In the shoulder drive of a robot arm, a belt pulley and a ball bearing share one input shaft. Something has to keep them apart.
- Shaft: 12 mm.
- Bearing: bore 12 mm. Its inner ring measures 17.1 mm over its shoulder, and the seal and outer ring beyond that must not be touched.
- The pulley's flat web starts 3 mm from the inner ring's face.
- A fixed bore of 22 mm surrounds the first 2 mm of that gap.
- All three parts turn together at up to 400 rpm. The thrust between them stays under 200 N.
- The space is dry and closed. One per robot, 40 a year.

This is a plain ring, turned from 6061 bar. Its length of 3 mm sets the pulley's place, so the fitter pushes everything up to the bearing and tightens.

The outside is 16 mm. That stays inside the inner ring's 17.1 mm, so the ring can't rub on the seal, and it leaves 3 mm all round in the fixed bore. The bore of 12.1 mm slides over the shaft without a press.

Chamfers of 0.3 mm keep burrs off the bearing's face. They leave a ring from 12.7 to 15.4 mm, about 60 mm², and 200 N on that is 3.4 MPa, so aluminium is ample and steel would gain nothing.

CAD program (build123d, mm):

```python
"""Input collar."""

from build123d import *

CHEEK_T = 10


def outline(*corners):
    """A sketch through corners (x, y), or (x, y, radius) where one is rounded."""
    area = sum(a[0] * b[1] - b[0] * a[1] for a, b in zip(corners, corners[1:] + corners[:1]))
    with BuildSketch() as s:
        Polygon(*[c[:2] for c in corners[::1 if area > 0 else -1]], align=None)
        for c in corners:
            if len(c) == 3 and c[2]:
                fillet(s.vertices().sort_by_distance((*c[:2], 0))[0], c[2])
    return s.sketch


def turned(*corners, edge=0.5):
    """Revolves corners (r, z) about Z. Each square outside edge is chamfered by edge, or by a corner's third number."""
    turn = sum(a[0] * b[1] - b[0] * a[1] for a, b in zip(corners, corners[1:] + corners[:1]))
    points = []
    for k, c in enumerate(corners):
        here, size = Vector(*c[:2]), c[2] if len(c) == 3 else edge
        back, on = Vector(*corners[k - 1][:2]) - here, Vector(*corners[(k + 1) % len(corners)][:2]) - here
        square = abs(back.dot(on)) < 1e-6 and on.cross(back).Z * turn > 0
        if square and c[0] and size and (len(c) == 3 or min(back.length, on.length) >= 2.5 * size):
            points += [here + back.normalized() * size, here + on.normalized() * size]
        else:
            points.append(here)
    revolve(Plane.XZ * outline(*[(p.X, p.Y) for p in points]), Axis.Z)


PULLEY_Z, PULLEY_W = -CHEEK_T - 3, 10  # near edge of the pulley's rim, from the bearing's far face (negative toward the pulley), and the rim's width
PULLEY_WEB = 8
d = 16
inside = 12.1
length = PULLEY_W - PULLEY_WEB - PULLEY_Z - 12
edge = 0.3

with BuildPart() as p:
    turned((inside / 2, 0), (d / 2, 0), (d / 2, length), (inside / 2, length), edge=edge)

result = p.part
```
